Column of a table-top robot, with the shoulder drive hanging inside. Origin: shoulder axis at table level, front −y, mm.

Table: M8 at x ±60, y −34 and 86 (alternative rear pair 101); 6 mm dowels at (±60, −19). Top, z 163: drive flange, 110 across, 82 spigot 5 deep, eight M4 on 98 from 22.5°, 4 mm dowel at (0, 49). Under the deck an M4 screw at (8.5, 48.3) holds the protective earth's lug. Two M8 x 30 stop screws at (±37, 60) take 8 kN sideways in a crash.

Three plates close it. Top: 92 x 55 x 2.66, flush, y 74 to 129, M3 at (±40, 97/118), conduit nut 41.6 across beneath at (0, 105). Rear: 86 wide, z 12 to 148, seated at y 130, M4 at x ±37, z 21/80/139; connectors need 64 x 120 behind it. Bottom: 108 wide, 3.42 thick, y −47 to 128, M4 at (±45.5, −8/54/116), off the table.

Torque 56 N m, tilting 30 N m. Dry hall; 600 a year.

The part is a closed box with openings on three sides, and 600 a year carries a die, so I cast it in A356. It lies on its side in a gravity die round one sand core. The outside drafts 1 to 1.5° from a parting at x = 0.

Walls are 8 mm. The deck is 18 mm, which gives the drive's M4 screws 12 mm of thread and the spigot a deep bore. Each stop screw stands in a 20 mm boss that runs down to z 125 and joins the side wall. 8 kN over 8 x 30 mm of thread is 33 MPa on average. But the blow lands on the head, 4 mm above the deck, so the pressure at the thread's mouth is 4 + 6 x 4 / 30 = 4.8 times that, or 160 MPa. A356 in T6 yields at about 180 MPa and holds; as cast it would yield there, so the casting is heat-treated to T6.

The foot is 142 x 182 mm and 12 mm thick at the bolts. I relieve it by 1 mm between its two bolted sides, so it stands on those and doesn't rock. The bottom recess is 4.8 mm deep and leaves the 3.42 mm plate 1.4 mm off the table. The deck is milled to 45 mm across round the conduit nut, so the nut can turn.

The model, in FreeCAD:

```python
"""Base."""

import math
import FreeCAD as App
import Part
from FreeCAD import Vector

UP, DOWN, FORWARD = Vector(0, 0, 1), Vector(0, 0, -1), Vector(0, -1, 0)
PITCH = {3: 0.5, 4: 0.7, 5: 0.8, 6: 1.0, 8: 1.25, 10: 1.5}


def polar(r, angle):
    return (r * math.cos(math.radians(angle)), r * math.sin(math.radians(angle)))


def circle_of(n, d, start=0):
    return [polar(d / 2, start + k * 360 / n) for k in range(n)]


def both_x(*points):
    return [(s * x, y) for x, y in points for s in (1, -1)]


def level(points, z):
    return [Vector(x, y, z) for x, y in points]


LEAD_IN = 0.5
EDGE_BREAK, RIM_BREAK = 0.3, 0.5  # on the cut edges that a hand meets, and round the faced ends of the base
SHEET = 2.66
FOOT_W, FOOT_T, FOOT_R = 142, 12, 7
RELIEF_W, RELIEF_H = 96, 1  # the foot stands on its two flanges, and is relieved between them
BASE_W, BASE_H, BASE_FRONT, BASE_REAR = 98, 163, -50, 132
NOSE_W, NOSE_Y, NOSE_BLEND = 48, -22, 9  # the front face between the two chamfers, and where these meet the sides
BASE_WALL, DECK_T, BASE_DRAFT = 8, 18, 1
CROWN_D, CROWN_Z, CROWN_CONE = 110, 143, 25  # the round seat of J1 bulges through the side walls
FOOT_X, FOOT_Y, FOOT_PITCHES, DOWEL_STEP = 60, -34, (0, 120, 135), 15  # 4 x M8 on 120 x 120 or 120 x 135, two 6 H7 dowels
FOOT_RISE, PILOT_PLAY = 0.1, 0.2  # of the countersinks on the flange
J1_BORE = 82
DECK_EARTH = polar(49, 80)  # under the deck
J1_STOP, STOP_LENGTH = (37, 60), 30  # two M8 cap screws, class 12.9
STOP_BOSS_D, STOP_BOSS_Z = 20, 125  # each stands in a boss under the deck
CONDUIT_Y = 105
NUT_ROOM_D, NUT_ROOM_Z = 45, 151  # milled: the conduit's lock nut is 41.6 over its corners
TOP_PLATE_W, TOP_PLATE_Y, TOP_PLATE_R = 92, (74, 129), 5
TOP_OPENING_W, TOP_OPENING_Y = 66, (81, 124.5)
TOP_SCREWS = both_x((40, 97), (40, 118))
REAR_PLATE_W, REAR_PLATE_Z, REAR_PLATE_R, REAR_WINDOW_W, REAR_WINDOW_Z = 86, (12, 148), 5, 64, (19, 139)
REAR_SEAT = BASE_REAR - 2  # floor of the connector plate's rebate
REAR_SCREWS = both_x(*[(37, z) for z in (21, 80, 139)])  # x and z
BOTTOM_PLATE_W, BOTTOM_PLATE_Y, BOTTOM_PLATE_R, BOTTOM_RECESS = 108, (-47, 128), 9, RELIEF_H + 3.8
BOTTOM_SCREWS = both_x(*[(45.5, y) for y in (-8, 54, 116)])
PLATE_GAP = 0.3
FLANGE_SCREWS, FLANGE_DOWEL = circle_of(8, 98, 22.5), (0, 49)


def spin(points):
    """Revolves a section of (radius, z) about the z axis."""
    section = [Vector(0, r, z) for r, z in points]
    return Part.Face(Part.makePolygon(section + section[:1])).revolve(Vector(0, 0, 0), UP, 360)


def drilled(spots, way, d, depth, sink=None, pilot=None):
    """Tools for like holes, drilled along way from spots on a face. sink: a 90 degree countersink. pilot: diameter and depth, in a blind hole."""
    r = d / 2
    section = [(0, 0), (sink / 2, 0), (r, sink / 2 - r)] if sink else [(0, 0), (r, 0)]
    section.append((r, depth))
    if pilot:
        section += [(pilot[0] / 2, depth), (pilot[0] / 2, pilot[1]), (0, pilot[1] + 0.18 * pilot[0])]
    else:
        section.append((0, depth))
    tool = spin(section)
    turn = App.Rotation(UP, way)
    return [tool.transformed(App.Placement(spot, turn).toMatrix()) for spot in spots]


def tapped(spots, way, d, depth, through=False):
    """Threads stand at their major diameter."""
    pilot = None if through else (round(d - PITCH[d] + 0.001, 1), depth + 1.5 * PITCH[d] + 0.2)
    return drilled(spots, way, d, depth, pilot=pilot)


def seat(d, mouth, floor):
    """A bored seat with a lead-in at its mouth."""
    way = math.copysign(LEAD_IN, floor - mouth)
    return spin([(0, mouth), (d / 2 + LEAD_IN, mouth), (d / 2, mouth + way), (d / 2, floor), (0, floor)])


def rounded_polygon(corners):
    """A face from corners (x, y, radius), listed anticlockwise."""
    points = [Vector(x, y, 0) for x, y, r in corners]
    bends = []
    for i, p in enumerate(points):
        r = corners[i][2]
        if r:
            a = (points[i - 1] - p).normalize()
            b = (points[(i + 1) % len(points)] - p).normalize()
            half = a.getAngle(b) / 2
            reach = r / math.tan(half)
            middle = p + (a + b).normalize() * (r / math.sin(half) - r)
            bends.append((p + a * reach, middle, p + b * reach))
        else:
            bends.append((p, None, p))
    edges = []
    for i, (start, middle, end) in enumerate(bends):
        edges.append(Part.LineSegment(bends[i - 1][2], start).toShape())
        if middle is not None:
            edges.append(Part.Arc(start, middle, end).toShape())
    return Part.Face(Part.Wire(edges))


def rounded_box(width, span, radius):
    """A face: centred in x, from span[0] to span[1] in y."""
    x = width / 2
    return rounded_polygon([(x, span[0], radius), (x, span[1], radius), (-x, span[1], radius), (-x, span[0], radius)])


def wrap(r, x0, x1, y):
    """A face round two like circles, at x0 and x1."""
    out = math.copysign(r, x1 - x0)
    a, b = Vector(x0, y + r, 0), Vector(x0, y - r, 0)
    c, d = Vector(x1, y - r, 0), Vector(x1, y + r, 0)
    return Part.Face(Part.Wire([
        Part.Arc(a, Vector(x0 - out, y, 0), b).toShape(),
        Part.LineSegment(b, c).toShape(),
        Part.Arc(c, Vector(x1 + out, y, 0), d).toShape(),
        Part.LineSegment(d, a).toShape()]))


def raised(face, z0, z1):
    """Extrudes a face from z0 to z1."""
    return face.translated(Vector(0, 0, z0)).extrude(Vector(0, 0, z1 - z0))


def upright(face, y0, y1):
    """Stands a face up, its y along z, and extrudes it from y0 to y1."""
    standing = face.rotated(Vector(0, 0, 0), Vector(1, 0, 0), 90)
    return standing.translated(Vector(0, y0, 0)).extrude(Vector(0, y1 - y0, 0))


def edges_at(part, z):
    return [e for e in part.Edges
            if abs(e.CenterOfMass.z - z) < 1e-4 and all(abs(v.Z - z) < 1e-4 for v in e.Vertexes)]


def lean(length, angle):
    return length * math.tan(math.radians(angle))


BASE_TOP_HOLES = [
    *tapped(level(FLANGE_SCREWS, BASE_H), DOWN, 4, 12),
    *drilled(level([FLANGE_DOWEL], BASE_H), DOWN, 4, 7, pilot=(4 - 0.2, 7 + 0.7)),
    *tapped(level(both_x(J1_STOP), BASE_H), DOWN, 8, STOP_LENGTH + 2),
    *tapped(level(TOP_SCREWS, BASE_H - SHEET), DOWN, 3, 6.5),
    *tapped(level([DECK_EARTH], BASE_H), DOWN, 4, DECK_T, True)]
FOOT_PATTERN = [(both_x(*[(FOOT_X, FOOT_Y + y) for y in FOOT_PITCHES]), 9), (both_x((FOOT_X, FOOT_Y + DOWEL_STEP)), 6)]
BASE_FOOT_HOLES = tapped(level(BOTTOM_SCREWS, BOTTOM_RECESS), UP, 4, 8.5)
BASE_FOOT_SINKS = []
for spots, d in FOOT_PATTERN:
    BASE_FOOT_HOLES += drilled(level(spots, 0), UP, d, FOOT_T + 0.5, sink=d + 2 * EDGE_BREAK)
    BASE_FOOT_SINKS += drilled(level(spots, FOOT_T + FOOT_RISE), DOWN, d - PILOT_PLAY, 1, sink=d + 2 * (EDGE_BREAK + FOOT_RISE))
REAR_RIM = BASE_REAR - lean(REAR_PLATE_W / 2 + PLATE_GAP, BASE_DRAFT)  # where the drafted rear face meets the rebate's sides
BASE_REAR_HOLES = tapped([Vector(x, REAR_SEAT, z) for x, z in REAR_SCREWS], FORWARD, 4, BASE_WALL + 0.5, True)


def base_plan(half_w, nose, inset, radius):
    """The plan of the body (with a nose) or of the foot. Front and rear lean away from the parting at x = 0."""
    front, rear, x = BASE_FRONT + inset, BASE_REAR - inset, half_w - inset
    if nose:
        x0, blend = NOSE_W / 2 - 0.45 * inset, max(NOSE_BLEND - inset, radius)
        side = [(x0, front + lean(x0, BASE_DRAFT), blend), (x, NOSE_Y + 0.4 * inset, blend)]
    else:
        side = [(x, front + lean(x, BASE_DRAFT), radius)]
    side.append((x, rear - lean(x, BASE_DRAFT), radius))
    return rounded_polygon([(0, front, 0), *side, (0, rear, 0), *[(-x, y, r) for x, y, r in side[::-1]]])


def base_section(z0, z1):
    """A prism along y whose floor and roof lean away from the parting; z0 and z1 hold at x = 0."""
    x, drop = FOOT_W / 2 + 1, lean(FOOT_W / 2 + 1, BASE_DRAFT)
    section = rounded_polygon([(0, z0, 0), (x, z0 + drop, 0), (x, z1 - drop, 0), (0, z1, 0), (-x, z1 - drop, 0), (-x, z0 + drop, 0)])
    return upright(section, BASE_FRONT - 10, BASE_REAR + 10)


def base_outside():
    """The base as it lies in the die."""
    body = base_section(-10, FOOT_T + lean(FOOT_X, BASE_DRAFT))
    body = body.fuse(raised(base_plan(BASE_W / 2, True, 0, 3), 1, BASE_H)).removeSplitter()
    # where the body stands on the foot
    root = [e for e in body.Edges
            if abs(e.CenterOfMass.z - FOOT_T) < 1.5
            and abs(e.CenterOfMass.x) < BASE_W / 2 + 1
            and BASE_FRONT - 1 < e.CenterOfMass.y < BASE_REAR + 1]
    body = body.makeFillet(2.5, root)
    body = body.common(raised(base_plan(FOOT_W / 2, False, 0, FOOT_R), 0, BASE_H)).removeSplitter()

    r, corner = CROWN_D / 2, Vector(BASE_W / 2, NOSE_Y, 0)
    crown = spin([(0, CROWN_Z - CROWN_CONE), (r - 9, CROWN_Z - CROWN_CONE), (r, CROWN_Z), (r, BASE_H), (0, BASE_H)])
    chamfer_way = corner - Vector(NOSE_W / 2, BASE_FRONT + lean(NOSE_W / 2, BASE_DRAFT), 0)  # the two chamfers run on across it
    ends = [corner + chamfer_way * k for k in (-0.5, 0.5)]
    side = [(p.x, p.y, 0) for p in ends] + [(r + 5, r + 5, 0)]
    crown = crown.common(raised(rounded_polygon(side + [(-x, y, 0) for x, y, _ in side[::-1]]), 0, BASE_H))
    return body.fuse(crown).removeSplitter()


def base_room():
    """What the sand core leaves free."""
    roof = BASE_H - DECK_T
    room = raised(base_plan(BASE_W / 2, True, BASE_WALL, 4), -1, roof)
    for x, y in both_x(J1_STOP):
        boss = raised(wrap(STOP_BOSS_D / 2, x, x + math.copysign(BASE_WALL + 2, x), y), STOP_BOSS_Z, BASE_H)
        room = room.cut(boss.makeFillet(4, edges_at(boss, STOP_BOSS_Z)))
    # where the bosses meet the side walls
    wall = BASE_W / 2 - BASE_WALL
    joints = [e for e in room.Edges
              if abs(abs(e.CenterOfMass.x) - wall) < 1e-3
              and abs(e.CenterOfMass.y - J1_STOP[1]) < STOP_BOSS_D / 2 + 1
              and STOP_BOSS_Z - 1 < e.CenterOfMass.z < roof - 1e-3]
    room = room.makeFillet(3, joints + edges_at(room, roof))
    room = room.fuse(raised(rounded_box(TOP_OPENING_W, TOP_OPENING_Y, 5), REAR_WINDOW_Z[1] - 8, BASE_H + 1))
    window = upright(rounded_box(REAR_WINDOW_W, REAR_WINDOW_Z, 6), BASE_REAR - BASE_WALL - 4, BASE_REAR + 2)
    return room.fuse(window).removeSplitter()


def grown(width, span, radius, by=PLATE_GAP):
    return rounded_box(width + 2 * by, (span[0] - by, span[1] + by), radius + by)


base = base_outside()
base = base.makeChamfer(RIM_BREAK, edges_at(base, 0) + edges_at(base, BASE_H))
base = base.cut(base_room())
base = base.cut(seat(J1_BORE, BASE_H, BASE_H - DECK_T - 0.5))

# rebate of the top plate, with its edge broken
base = base.cut(raised(grown(TOP_PLATE_W, TOP_PLATE_Y, TOP_PLATE_R), BASE_H - SHEET, BASE_H))
top_break = raised(grown(TOP_PLATE_W, TOP_PLATE_Y, TOP_PLATE_R, PLATE_GAP + EDGE_BREAK), BASE_H - 2 * EDGE_BREAK, BASE_H + 1)
base = base.cut(top_break.makeChamfer(2 * EDGE_BREAK, edges_at(top_break, BASE_H - 2 * EDGE_BREAK)))
base = base.cut(Part.makeCylinder(NUT_ROOM_D / 2, BASE_H - NUT_ROOM_Z, Vector(0, CONDUIT_Y, NUT_ROOM_Z)))

# relief and recess under the foot
base = base.cut(Part.makeBox(RELIEF_W, BASE_REAR - BASE_FRONT + 10, RELIEF_H, Vector(-RELIEF_W / 2, BASE_FRONT - 5, 0)))
base = base.cut(raised(grown(BOTTOM_PLATE_W, BOTTOM_PLATE_Y, BOTTOM_PLATE_R), 0, BOTTOM_RECESS))

# rebate of the connector plate, with its edge broken
base = base.cut(upright(grown(REAR_PLATE_W, REAR_PLATE_Z, REAR_PLATE_R), REAR_SEAT, BASE_REAR))
flare, flare_y = BASE_REAR - REAR_SEAT, REAR_RIM - EDGE_BREAK
rear_break = upright(grown(REAR_PLATE_W, REAR_PLATE_Z, REAR_PLATE_R, PLATE_GAP + flare), flare_y, flare_y + flare + 1)
base = base.cut(rear_break.makeChamfer(flare, [e for e in rear_break.Edges if abs(e.CenterOfMass.y - flare_y) < 1e-4]))

base = base.cut(BASE_TOP_HOLES + BASE_FOOT_HOLES + BASE_REAR_HOLES)
base = base.cut(BASE_FOOT_SINKS)

result = base.removeSplitter()
Part.show(result)
```
